A servo stands upright on the gauging head and drives a spindle below it. Design the shelf that carries the servo. Its axis must line up with the spindle, because the coupling between them allows little error.

Datum in mm: spindle axis, servo's mounting face z = 0, y toward the back.

- Servo: 60 square, 50 pilot reaching 3 down, four M5 × 16 screws on a 70 circle through its 7 mm flange, 1.25 kg.
- Back plate: 98 wide from z 40 down to z −30 and 62 wide below that, front face at y 45. M5 screws come through it at x ±13, z −5, and two 4 mm dowels stand out 7 at x ±25, z −5.
- Coupling: 40 diameter, starts at z −14.

The servo's peak torque is 3.8 N m, and the head accelerates vertically at 5 m/s². Clean indoor air. 300 a year.

Alignment matters more than strength here, so the servo's seat is bored and the shelf is located by dowels, not by its screws.

I mill it from 6061 plate, 62 mm wide to match the lower part of the back plate and 10 mm thick, which leaves 4 mm above the coupling. A 50.05 mm bore with a small lead-in centres the servo. Four M5 threads go right through and take 9 mm of screw.

The rear edge has two blind M5 threads. The servo's weight in acceleration is about 19 N, 45 mm out. Prying over half the thickness, it pulls each screw with some 80 N, and the servo's peak torque adds about 75 N to one of them. Threads 13 mm deep carry that easily.

One dowel enters a reamed hole and the other a slot 4.02 mm wide that points at it. The slot stops rotation but forgives an error in their spacing. The edge features are cut with the shelf stood on end. The front corners are chamfered 4 mm, and it is anodised.

CAD program (CadQuery, mm):

```python
"""Motor shelf."""

import math
import cadquery as cq

DOWEL_SLOT = (5, 4.02)  # takes the second dowel of each pair
PLATE_Y = 45
PLATE_W = 62
SERVO_PILOT = 50
SERVO_CIRCLE = 70
SERVO_HOLES = SERVO_CIRCLE / math.sqrt(2)
SHELF_T = 10
SHELF_SCREWS, SHELF_DOWELS = 26, 50
PITCH = {3: 0.5, 4: 0.7, 5: 0.8, 6: 1, 8: 1.25, 12: 1.75}


def drilled(body, plane, d, points, depth):
    """Blind holes that go so deep along the normal of the plane."""
    return body.cut(plane.pushPoints(points).circle(d / 2).extrude(depth))


def tapped(body, plane, d, points, depth):
    """A blind thread at its major diameter, drilled three pitches further."""
    body = drilled(body, plane, d, points, depth)
    return drilled(body, plane, d - PITCH[d], points, depth + 3 * PITCH[d])


def dowelled(body, plane, d, points, depth):
    """A blind seat for a dowel that goes so deep: reamed 1 deeper, and drilled a little further."""
    body = drilled(body, plane, d, points, depth + 1)
    return drilled(body, plane, round(d - 0.2, 1), points, depth + 1.6)


shelf = (
    cq.Workplane("XY")
    .center(0, (PLATE_Y - PLATE_W / 2) / 2)
    .rect(PLATE_W, PLATE_Y + PLATE_W / 2)
    .extrude(-SHELF_T)
    .edges("|Z and <Y")
    .chamfer(4)
)

# 60 mm servo flange
shelf = (
    shelf.faces(">Z")
    .workplane(origin=(0, 0, 0))
    .hole(SERVO_PILOT + 0.05)
    .faces(">Z")
    .edges("%CIRCLE")
    .chamfer(0.5)
)
shelf = (
    shelf.faces(">Z")
    .workplane(origin=(0, 0, 0))
    .rect(SERVO_HOLES, SERVO_HOLES, forConstruction=True)
    .vertices()
    .hole(5)
)

# The edge that meets the plate
edge = cq.Workplane("XZ", origin=(0, PLATE_Y, -SHELF_T / 2))
shelf = tapped(shelf, edge, 5, [(-SHELF_SCREWS / 2, 0), (SHELF_SCREWS / 2, 0)], 13)
shelf = dowelled(shelf, edge, 4, [(-SHELF_DOWELS / 2, 0)], 9)

# The second dowel's slot points at the first: it keeps the piece from turning,
# and takes up the error of their distance.
shelf = shelf.cut(edge.pushPoints([(SHELF_DOWELS / 2, 0)]).slot2D(*DOWEL_SLOT).extrude(9 + 1))

result = shelf
```
